The cap on top of a robot tower is screwed down only at the rear. Two hooks must hold its front down, with no screw in sight; 2,000 a year.

Each hangs from a plastic boss of 7 mm diameter inside the cap, on one 3.5 mm thread-forming screw from below. The boss ends 43.6 mm above the underside of a 1.52 mm sheet frame. Seen from that screw, the frame has a slot from 3 mm ahead to 16 mm behind, 16 wide. The cap comes down 9 mm too far forward, then slides back into place.

Cap and screen weigh 1.5 kg. For a 2 g jolt on a sill, allow 15 N a hook.

This is a strip of 1.52 mm steel, laser-cut and bent twice to a Z, then zinc plated. It needs no tool of its own.

The upper leaf lies against the boss. The web drops through the slot, and a tongue reaches back to 22 mm behind the screw. In place, 6 mm of it lie under the frame. With the cap 9 mm forward, its tip is at 13 mm and passes the slot's edge by 3. At 14 wide it has 1 mm to spare on each side.

The tongue's top lies 0.5 mm below the frame. Two bends hold this 44.1 mm step only to about ±0.3 mm, so with a gap of 0.1 mm some tongues would stand up to 0.2 mm too high and butt against the slot's edge. With 0.2 to 0.8 mm it slides in freely, but the cap can rattle by that much.

The weakest section is at the screw hole, where 10.1 mm of width remain. With the load at the very tip, 15 x 22 = 330 N mm over 3.9 mm³ gives 85 MPa, which mild steel bears.

The model, in FreeCAD:

```python
"""Cap hook."""

import FreeCAD as App
import Part
from FreeCAD import Vector

GA16 = 1.52
GA13 = 2.28
GA11 = 3.04
PLATE = 4.76
HEIGHT = 1000
WALL = 3
SKIRT_Z = 35
PLATE_Z = SKIRT_Z + WALL
PLATE_TOP = PLATE_Z + PLATE
PILLAR_L = 134.3
SPACER_L = 68
UPPER_Z = PLATE_TOP + PILLAR_L
UPPER_TOP = UPPER_Z + GA11
DECK_Z = UPPER_TOP + SPACER_L
DECK_TOP = DECK_Z + GA13
POST_L = 675
FRAME_Z = DECK_TOP + POST_L
CAP_BOSS_Z = 969


def round_bends(shape, points, radius):
    """Round the edges along x that pass through the given (y, z) points."""
    edges = [e for e in shape.Edges
             if any(e.CenterOfMass.distanceToPoint(Vector(0, y, z)) < 0.01 for y, z in points)]
    return shape.makeFillet(radius, edges)


drop = CAP_BOSS_Z - FRAME_Z + 0.5  # two bends hold this step to about 0.3 either way

# Section of bent sheet: one face follows the line, and the metal lies to its left.
near = [(22, -drop), (14, -drop), (14, 0), (-7, 0)]
far = [(22, -drop - GA16), (14 - GA16, -drop - GA16), (14 - GA16, -GA16), (-7, -GA16)]
points = [Vector(-7, y, z) for y, z in near + far[::-1]]
section = Part.Face(Part.makePolygon(points + points[:1]))
hook = section.extrude(Vector(14, 0, 0))

hook = round_bends(hook, [near[1], far[2]], GA16)
hook = round_bends(hook, [far[1], near[2]], 2 * GA16)
hook = hook.cut(Part.makeCylinder(3.9 / 2, 2 * HEIGHT, Vector(0, 0, -HEIGHT)))

result = hook
Part.show(result)
```
